- Base of one of four feet under a 290 kg indoor booth. It also keeps weight low down.
- Datum: plate centre, x across the foot, y along it.
- Two upright cheeks, 10 mm thick, stand on it with inner faces at x = ±84, from y = -60 to 110. They hold the leg.
- A 6 mm upright rib stands on x = 0, from y = -184 to -22.
- Levelling feet with M12 studs at (-45, -150) and (45, 150), each with a lock nut on top.
- An M10 floor anchor at (45, -150).
- A plastic cover leaves 200 by 385 mm inside.
- Load: about 2 kN down on the worst foot, with a 150 kg sitter.
- 480 a year.

The plate has to spread the leg's load to two studs and be heavy, so it is 12 mm S235, cut by laser. At 192 by 376 mm it weighs 6.8 kg.

The length leaves 4 mm beyond the rib for a weld bead. The width leaves only a 2 mm ledge outside each cheek, too narrow for a 4 mm fillet, so the cheeks are welded along their inner faces and across their ends. The cover still clears it by at least 4 mm all round. Corners have a 10 mm radius.

The two stud holes are drilled 10.2 mm and tapped M12; the program draws them at the thread's outer diameter, 12 mm. The plate's thickness gives one full diameter of thread, and the lock nut bears on the flat top. The anchor's hole is 12.5 mm, which gives the M10 rod room when the floor hole is a little off. The holes for the threads are drilled in a jig after cutting.

The part in OpenSCAD (millimetres):

```openscad
// Foot plate. Ballast under the covers. x and y run from the plate's centre, z up from the floor, 6 below the plate.

$fn = 96;

FOOT_PLATE_T = 12;
FOOT_PLATE_Z = 6;
LEVELLER_AT = [45, 150];

PLATE = [192, 376];
CORNER_R = 10;
LEVELLER_D = 12;
ANCHOR_D = 12.5;
eps = 0.01;

module rounded_rectangle(size, r) {
    offset(r) square([size[0] - 2 * r, size[1] - 2 * r], center = true);
}

translate([0, 0, FOOT_PLATE_Z])
difference() {
    linear_extrude(FOOT_PLATE_T) rounded_rectangle(PLATE, CORNER_R);

    for (side = [-1, 1])
        translate([side * LEVELLER_AT[0], side * LEVELLER_AT[1], -eps])
            cylinder(d = LEVELLER_D, h = FOOT_PLATE_T + 2 * eps);

    // M10 floor anchor
    translate([LEVELLER_AT[0], -LEVELLER_AT[1], -eps])
        cylinder(d = ANCHOR_D, h = FOOT_PLATE_T + 2 * eps);
}
```
